Rear end and latch of a drone's slide-in battery, worked by finger and thumb. Datum: the cartridge's middle height, y rearward, mm.

- Case halves: floor and roof inner faces at z ±7.8, rear edge y 35; side walls end at y 22.35. Screw pads at (±3.3, 31.9) end at z ±6.1, for 1.7 x 5 mm thread-forming screws.
- Inside that space, case posts up to 5.5 across stand at (±4.1, 26.9).
- Cells end at y 22.4 and lean on this part.
- Aircraft's door: 28.4 wide. Behind its edge, catch faces at y 29.6, above and below a notch 9 high that starts at y 24.2. The outer skin there is at about x 16.6.
- Holds a 40 g battery in a hard landing: about 2 N.
- Must survive careless squeezing and thousands of uses. 60,000 a year.

Pinching two sides both frees the battery and gives a grip to draw it out, so the latches are part of the end piece, in one ABS moulding parted at half height.

A hollow box 16.4 mm wide closes the middle of the case, clears its posts and takes the screws. Its front wall backs the cells. From that wall a spring strip 0.9 mm thick and 15 mm high runs outward and turns rearward along each side.

The strips also close the case beside the box. A strip 7 mm high would leave a gap about 4.8 mm wide and 4.3 mm high above and below it, and the soft lithium cells open to a key or a screwdriver when the battery is out. At 15 mm high the strips stand 0.3 mm clear of the floor and roof, so that they still move freely, and 0.4 mm behind the ends of the side walls. At 1.1 mm thick the tall strip would be about twice as stiff as the low one. At 0.9 mm, which the draft thins to 0.74 mm at its upper and lower edges, it is just as stiff as the low one.

The barb stands 0.8 mm proud of the 28 mm width, which puts 0.6 mm behind the door's edge. It is 14 mm high, so it catches above and below the notch. It sits 0.4 mm ahead of the catch, so that it drops in freely.

A ribbed pad, 8.4 mm high, stands out through the notch. The barb must move 0.6 mm to come free. After 1.9 mm at the pad's rear end a lip meets the box's rear plate, so a hard squeeze doesn't overstrain the spring. The strip bends over about 7 mm, and has then turned by 1.9 / 12.6 = 0.15 rad. That strains it by 0.15 x 0.9 / (2 x 7), or about 1%, where ABS yields at about 2%.

The part in FreeCAD (millimetres):

```python
"""Battery top. The cartridge's rear end. Its two pads are pinched to free it and to draw it out."""

import math
import FreeCAD as App
import Part
from FreeCAD import Vector

WALL = 1.0
DRAFT = 0.6
PILOT_D = 1.35
BOSS_D = 3.6
CASE_W = 28
CASE_H = 17.6
CASE_REAR = 36.2
TOP_SCREWS = [(-3.3, 31.9), (3.3, 31.9)]
BAR_Y, LATCH_T, LATCH_H, BARB_H, CATCH_Y, LATCH_BARB, LATCH_PLAY, LATCH_STROKE = 22.45, 0.9, 15, 14, 29.6, 0.8, 0.4, 1.9  # the latch's strip is tall enough to shield the cells
PAD_Y, PAD_X, PAD_H, PAD_RIBS, PAD_RIB_D = (25.4, 35.8), (17, 17.8), 8.4, 5, 1.1  # the ribbed finger pads, at their front and rear; they stand proud of the tail


def tan(degrees):
    return math.tan(math.radians(degrees))


def outline(points, z, inset=0.0):
    """A closed wire at height z, drawn in by inset. The points run counterclockwise; a point (u, v, r) is a corner rounded to r."""
    corners = []
    for k, point in enumerate(points):
        a, b, c = (Vector(p[0], p[1], z) for p in (points[k - 1], point, points[(k + 1) % len(points)]))
        d1, d2 = (b - a).normalize(), (c - b).normalize()
        n1, n2 = Vector(-d1.y, d1.x, 0), Vector(-d2.y, d2.x, 0)
        corner = b + (n1 + n2) * (inset / (1 + n1.dot(n2)))
        if len(point) == 3:
            turn = d1.cross(d2).z
            radius = point[2] - inset if turn > 0 else point[2] + inset  # an inner corner's radius grows
            half = math.atan2(abs(turn), d1.dot(d2)) / 2
            reach = radius * math.tan(half)
            middle = corner + (d2 - d1).normalize() * (radius / math.cos(half) - radius)
            corners.append((corner - d1 * reach, middle, corner + d2 * reach))
        else:
            corners.append((corner,))
    edges = []
    for k, corner in enumerate(corners):
        edges.append(Part.LineSegment(corners[k - 1][-1], corner[0]).toShape())
        if len(corner) == 3:
            edges.append(Part.Arc(*corner).toShape())
    return Part.Wire(edges)


def oblong(u0, u1, v0, v1):
    return [(u0, v0), (u1, v0), (u1, v1), (u0, v1)]


def prism(points, h0, h1, draft):
    """An outline extruded from h0 to h1; it narrows toward h1."""
    return Part.makeLoft([outline(points, h0), outline(points, h1, abs(h1 - h0) * tan(draft))], True, True)


def pin(d, h0, h1, at=(0, 0), draft=0.0):
    """A round post, d across at h0. With draft it narrows toward h1."""
    base, length = Vector(at[0], at[1], h0), h1 - h0
    if draft:
        return Part.makeCone(d / 2, d / 2 - length * tan(draft), length, base)
    return Part.makeCylinder(d / 2, length, base)


TOP_X = 8.2  # half the width of the top's box, between the latches
TOP_PAD, TOP_WALL = 2.7, 1.1


def latch():
    """The left latch above the parting: a springy wing and arm, a tall barb, a hollow finger pad with ribs, and a lip that is its stop."""
    x, wing, barb = CASE_W / 2, BAR_Y + 0.3, CATCH_Y - LATCH_PLAY
    inner, (front, rear), (x0, x1) = x - LATCH_T, PAD_Y, PAD_X
    # The strip closes the case beside the box, and ends in the root of the pad and barb
    arm = [(TOP_X - 0.5, wing), (x, wing, 1.5), (x, front + LATCH_T), (inner, front + LATCH_T), (inner, wing + LATCH_T, 0.5), (TOP_X - 0.5, wing + LATCH_T)]
    tab = prism(arm, 0, LATCH_H / 2, DRAFT)
    pad = [prism([(inner, front), (x0, front, 1), (x1, rear, 1), (inner, rear)], 0, PAD_H / 2, DRAFT), prism(oblong(TOP_X + LATCH_STROKE, x, rear - TOP_WALL, rear), 0, PAD_H / 2, DRAFT)]
    tab = tab.multiFuse(pad).removeSplitter()
    ribs = []
    for k in range(PAD_RIBS):
        share = (k + 0.7) / (PAD_RIBS + 0.4)
        ribs.append(pin(PAD_RIB_D, 0, PAD_H / 2 - 0.4, (x0 + (x1 - x0) * share - 0.1, front + (rear - front) * share), DRAFT))
    tab = tab.multiFuse(ribs).removeSplitter()
    tab = tab.cut(prism([(x + 0.15, front + TOP_WALL), (x0 - WALL + 0.1, front + TOP_WALL), (x1 - WALL, rear - TOP_WALL), (x + 0.15, rear - TOP_WALL)], PAD_H / 2, 0, DRAFT))
    tab = tab.fuse(prism([(inner, front), (x, front), (x + LATCH_BARB, barb - 0.6), (x + LATCH_BARB, barb), (inner, barb)], 0, BARB_H / 2, DRAFT))
    return tab.removeSplitter()


room = CASE_H / 2 - WALL - 0.05
top = prism(oblong(-TOP_X, TOP_X, BAR_Y, CASE_REAR - 0.3), 0, room, DRAFT)
top = top.cut(prism(oblong(TOP_WALL - TOP_X, TOP_X - TOP_WALL, BAR_Y + TOP_WALL, CASE_REAR - 1.05), room, 0, DRAFT))
top = top.fuse(prism(oblong(-TOP_X, TOP_X, CASE_REAR - 1.15, CASE_REAR), 0, CASE_H / 2, DRAFT)).removeSplitter()
for at in TOP_SCREWS:
    top = top.fuse(pin(BOSS_D + 0.1, 0, CASE_H / 2 - TOP_PAD, at, DRAFT))
    top = top.fuse(prism(oblong(at[0] - 0.55, at[0] + 0.55, at[1], CASE_REAR - 0.5), 0, 4.5, DRAFT)).removeSplitter()
left = latch()
top = top.multiFuse([left, left.mirror(Vector(0, 0, 0), Vector(1, 0, 0))]).removeSplitter()
top = top.fuse(top.mirror(Vector(0, 0, 0), Vector(0, 0, 1))).removeSplitter()
for at in TOP_SCREWS:
    top = top.cut(pin(PILOT_D, -room, room, at))

result = top.removeSplitter()
Part.show(result)
```
